- Screw of a table's levelling foot. Datum: upper face of the floor disc, with the leg at its normal height.
- Screws into an M24 x 3 thread that runs from 55 to 86.5 mm above the datum, with a 12 mm lock nut just below it.
- Winds out 40 mm with the thread still full, and in by at least 10 mm. Turned with a 36 mm spanner.
- Stands in a greased ball seat of 30 mm radius, centred 25.4 mm above the datum, and tilts 2.5 degrees each way.
- Passes a 22 mm eye that ends 4 mm below the datum. Below it a washer, 15 x 28 x 2.5 mm, must hang on the stem with 1 mm of play. The floor is 10 mm below the datum.
- Load: 10.5 kN down, 1.4 kN of uplift.
- 1,200 a year.

Turning from 36 mm hexagon bar in S355 gives the spanner flats for free. The hexagon's underside is turned to the 30 mm ball radius, so the part that is gripped also carries the load.

The thread must reach 86.5 + 40 = 126.5 mm, and its 2 mm end chamfer doesn't count. The tip is therefore at 129 mm. The hexagon ends at 14 mm, which leaves 29 mm of inward travel before it meets the lock nut. A relief 20 mm in diameter and 6 mm long lets the threading tool run out; 10.5 kN loads it at 33 MPa.

Below the ball, an 18 mm neck ends 5 mm under the datum, 1 mm past the eye. That is the washer's play. The 14.9 mm tail goes through the washer, and its cupped end is spread to 18 mm. This rivet stops 1 mm above the floor. The stem is phosphated, which adds little to the thread.

The part in build123d (millimetres):

```python
"""Foot stem. The top of the disc is z = 0; before riveting, rivet_d is the tail's own diameter."""

from math import radians, sqrt, tan
from build123d import *

STEM_D = 24
STEM_L, STEM_CHAMFER = 115, 2  # still fills the nut when wound out by 40
RELIEF_D, RELIEF_W = 20, 6  # thread relief
HEX_AF, HEX_H = 36, 14  # ISO 272, for a 36 mm spanner
HEX_FACE_D, HEX_BEVEL = 34, 30
BALL_R, SEAT_D = 30, 32
NECK_D, NECK_L = 18, 5
KEEPER_BORE = 15
KEEPER_T = 2.5
TAIL_D, CUP_D, RIVET_H = KEEPER_BORE - 0.1, 10, 1.5  # the cupped tail is spread to the neck's diameter
BALL_Z = sqrt(BALL_R**2 - (SEAT_D / 2)**2)  # the ball's centre over the disc


def tail_length(rivet_d):
    """From the neck's shoulder to the end of a tail that is spread to rivet_d."""
    return KEEPER_T + RIVET_H * (NECK_D**2 - CUP_D**2) / (rivet_d**2 - CUP_D**2)


rivet_d = NECK_D

# The tip keeps the lathe's centre hole, which is left undrawn
with BuildPart() as stem:
    with BuildSketch():
        RegularPolygon(HEX_AF / 2, 6, major_radius=False)
    extrude(amount=HEX_H, both=True)
    Cone(HEX_FACE_D / 2 + 2 * HEX_H / tan(radians(HEX_BEVEL)), HEX_FACE_D / 2, 2 * HEX_H, mode=Mode.INTERSECT)
    with Locations((0, 0, BALL_Z)):
        Sphere(BALL_R, mode=Mode.INTERSECT)
    with BuildSketch(Plane.XY.offset(HEX_H)):
        Circle(RELIEF_D / 2)
    extrude(amount=RELIEF_W)
    with BuildSketch(Plane.XY.offset(HEX_H + RELIEF_W)):
        Circle(STEM_D / 2)
    extrude(amount=STEM_L - RELIEF_W)
    chamfer(stem.edges().sort_by(Axis.Z)[-1], STEM_CHAMFER)
    with BuildSketch():
        Circle(NECK_D / 2)
    extrude(amount=-NECK_L)
    with BuildSketch(Plane.XY.offset(-NECK_L)):
        Circle(TAIL_D / 2)
    extrude(amount=-KEEPER_T)
    with BuildSketch(Plane.XY.offset(-NECK_L - KEEPER_T)):
        Circle(rivet_d / 2)
        Circle(CUP_D / 2, mode=Mode.SUBTRACT)
    extrude(amount=KEEPER_T - tail_length(rivet_d))

result = stem.part
```
